A wood crusher's hinged hood needs a part on its free side by which two M16 eye bolts pull it shut; the bolts swing on one fixed pin, 55 mm either side of the hood's middle, and must drop outward after three turns of their 34.5 mm flange nuts. With that pin as datum, the hood's skin is an arc of 355 mm outside radius about a line 385 mm inboard and 18 mm up, 273 mm wide, and each bolt stands between two fixed lugs, 19 mm apart, 8 mm thick and 36 mm deep, whose flat tops lie 58 mm up and can take the clamping. It works under a roof in wood dust, 300 are needed a year, and a lump jammed under three hammers can lift the hood with their whole pull, 3 x 0.33 kg x 0.25 m x (203 rad/s)² = 10 kN.

The bolts have to swing clear with their nuts still on, so the catch is a flat plate with two slots open at its outer edge. They are 18 mm wide, which gives each bolt 1 mm of play a side.

The lugs begin 9.5 mm from a bolt's centre and the nut's flange reaches 17 mm. The nut therefore presses the plate straight onto the lugs, and tightening bends neither the plate nor the hood's skin. A width of 170 mm covers the outer lugs, whose far faces are 72.5 mm from the middle.

The plate is 10 mm S235, cut by laser. It is welded to the shut hood while it lies on the lugs, so no gap is left to pull closed. From the skin to the bolts' line is 32 mm. Even if the catch takes the whole lift, 10,000 N x 32 mm on a section of 170 x 10 (2,830 mm³) gives 113 MPa. The outer corners and the slot mouths are rounded to 4 mm.

The model, in FreeCAD:

```python
"""Hood catch. x runs outward from the line of the swing bolts, and z = 0 is the plate's underside, 58 above their pin. It is welded to the shut hood as it lies on the lock lugs."""

from math import sqrt

import FreeCAD as App
import Part
from FreeCAD import Vector

SIDES = (-1, 1)
CASE_R = 355
HOOD_RISE = 18  # straight skirt under the arch
LOCK_X = 385
LOCK_Y = 55
CATCH_UP, CATCH_T, CATCH_X1, CATCH_W, CATCH_SLOT_W, CATCH_CORNER = 58, 10, 405, 170, 18, 4


root, tip = sqrt(CASE_R**2 - (CATCH_UP - HOOD_RISE) ** 2) - LOCK_X, CATCH_X1 - LOCK_X
catch = Part.makeBox(tip - root, CATCH_W, CATCH_T, Vector(root, -CATCH_W / 2, 0))
for side in SIDES:
    y, r = side * LOCK_Y, CATCH_SLOT_W / 2
    end = Part.Arc(Vector(0, y + r, 0), Vector(-r, y, 0), Vector(0, y - r, 0)).toShape()
    sides = Part.makePolygon([
        Vector(0, y - r, 0),
        Vector(2 * tip, y - r, 0),
        Vector(2 * tip, y + r, 0),
        Vector(0, y + r, 0),
    ])
    slot = Part.Face(Part.Wire([end] + sides.Edges))
    catch = catch.cut(slot.extrude(Vector(0, 0, CATCH_T)))

# upright edges at the tip: the outer corners and the slot mouths
corners = [
    e for e in catch.Edges
    if abs(e.CenterOfMass.x - tip) < 1e-3 and abs(e.CenterOfMass.z - CATCH_T / 2) < 1e-3
]
catch = catch.makeFillet(CATCH_CORNER, corners)

result = catch
Part.show(result)
```
